- Holds a drone's landing-gear tube up against the belly, and offers a fixing point for customers' equipment.
- Tube: 44.45 mm, level, its axis 29.7 mm below the belly. A separate block, 36 mm wide across the tube and 26 mm long, fills the space between tube and belly.
- The belly has M6 threads 36.5 mm to each side of the tube's axis.
- Landing presses the tube up into the block; this piece must keep it seated there, without play, as the tube flexes. If one skid touches first, the tube pulls the far one of these down with up to 8 kN.
- Equipment: up to 5 kg, on M6 bolts, below the tube.
- Outdoors. 600 a year.

The grip has to come from the bolts, so the saddle must meet the tube before it meets the belly. Its ears stand 0.3 mm off the belly, and tightening the bolts pulls the tube into the block above. The open seat follows the tube with 3.8 mm of metal round it, and its 44.5 mm mouth passes the 36 mm block with 4 mm to spare on each side.

The ears are 10 mm thick and reach 48 mm out, which leaves metal beyond the 6.6 mm bolt holes. The 8 kN hangs on two M6 bolts, 4 kN each before prying; a drop test must prove that. The bolts stand 12.4 mm outside the middle of the thin walls and 11.5 mm inside the ears' edges, so prying on the belly can bring each bolt to 8.3 kN. Ears that end at 44 mm would leave only 7.5 mm there and bring it to 10.6 kN. A stainless M6 of class 70 yields at 9 kN, too near, so the bolts are stainless of class 80, which yield at 12 kN. The same prying bends the ears at their holes with about 153 MPa; at 8 mm thick it would be 239 MPa, about where 6061-T6 yields. Under the tube a 6 mm tab reaches down to 61 mm below the axis, with two more 6.6 mm holes for equipment; 5 kg is a trifle for it. Inner corners have 5 mm radii. The whole outline is milled from 6061 plate in one profile, 26 mm wide like the block, and only the holes need a jig.

CAD program (FreeCAD, mm):

```python
"""Hoop saddle. Its ears stand off the belly, so its bolts clamp the hoop in the pad; the tab under it takes other payloads."""

import FreeCAD as App
import Part
from FreeCAD import Vector
from math import asin, cos, pi, sin, sqrt

SIDES = (-1, 1)
SHEET = 2.28
BELLY_TOP = 866
BELLY_UNDER = BELLY_TOP - SHEET
GEAR_D = 44.45
HOOP_Z = 834
SADDLE_W, SADDLE_R, SADDLE_EAR, SADDLE_EAR_H, SADDLE_BOLT_Y = 26, 26, 48, 10, 36.5  # the ears reach well past their bolts, so the belly pries less on them
PAD_TOP = BELLY_UNDER - HOOP_Z
SADDLE_GAP = 0.3
SADDLE_TOP, TAB_LOW, TAB_T, TAB_HOLE_Z = PAD_TOP - SADDLE_GAP, -61, 6, (-37, -52)
SADDLE_FILLET = 5
CLEAR = {3: 3.4, 4: 4.5, 5: 5.5, 6: 6.6, 8: 9}
DOWN = Vector(0, 0, -1)


def point(y, z):
    """A point of a profile, on the saddle's back face."""
    return Vector(-SADDLE_W / 2, y, z)


def line(a, b):
    return Part.LineSegment(point(*a), point(*b)).toShape()


def arc(a, b, c):
    return Part.Arc(point(*a), point(*b), point(*c)).toShape()


def extruded(edges):
    """The solid of a closed profile, over the saddle's width. The edges follow each other around it."""
    return Part.Face(Part.Wire(edges)).extrude(Vector(SADDLE_W, 0, 0))


def cradle(radius):
    """The open seat of a tube."""
    return extruded([
        arc((-radius, 0), (0, -radius), (radius, 0)),
        line((radius, 0), (radius, 2 * radius)),
        line((radius, 2 * radius), (-radius, 2 * radius)),
        line((-radius, 2 * radius), (-radius, 0)),
    ])


def saddle_side(j):
    """One side of the outline, from the foot of the tab up to the top of the ear."""
    r, f = SADDLE_R, SADDLE_FILLET
    tab_y = TAB_T / 2
    ear_under = SADDLE_TOP - SADDLE_EAR_H
    # the fillet between tab and round; angles are taken from straight down
    fillet_y = tab_y + f
    fillet_z = -sqrt((r + f) ** 2 - fillet_y ** 2)
    touch = asin(fillet_y / (r + f))
    middle = (touch + pi / 2) / 2
    round_start = (j * r * sin(touch), -r * cos(touch))
    bend = f * (1 - sqrt(0.5))
    return [
        line((j * tab_y, TAB_LOW), (j * tab_y, fillet_z)),
        arc((j * tab_y, fillet_z),
            (j * (fillet_y - f * sin(middle)), fillet_z + f * cos(middle)),
            round_start),
        arc(round_start, (j * r * sin(middle), -r * cos(middle)), (j * r, 0)),
        line((j * r, 0), (j * r, ear_under - f)),
        arc((j * r, ear_under - f), (j * (r + bend), ear_under - bend), (j * (r + f), ear_under)),
        line((j * (r + f), ear_under), (j * SADDLE_EAR, ear_under)),
        line((j * SADDLE_EAR, ear_under), (j * SADDLE_EAR, SADDLE_TOP)),
    ]


SADDLE_HOLES = [*[Part.makeCylinder(CLEAR[6] / 2, SADDLE_EAR_H + 1.5, Vector(0, j * SADDLE_BOLT_Y, SADDLE_TOP + 1), DOWN) for j in SIDES],
                *[Part.makeCylinder(CLEAR[6] / 2, TAB_T + 2, Vector(0, -TAB_T / 2 - 1, z), Vector(0, 1, 0)) for z in TAB_HOLE_Z]]

left, right = [saddle_side(j) for j in SIDES]
shape = [
    *right,
    line((SADDLE_EAR, SADDLE_TOP), (-SADDLE_EAR, SADDLE_TOP)),
    *reversed(left),
    line((-TAB_T / 2, TAB_LOW), (TAB_T / 2, TAB_LOW)),
]

saddle = extruded(shape)
saddle = saddle.cut(cradle(GEAR_D / 2 + 0.02))
for hole in SADDLE_HOLES:
    saddle = saddle.cut(hole)

result = saddle
Part.show(result)
```
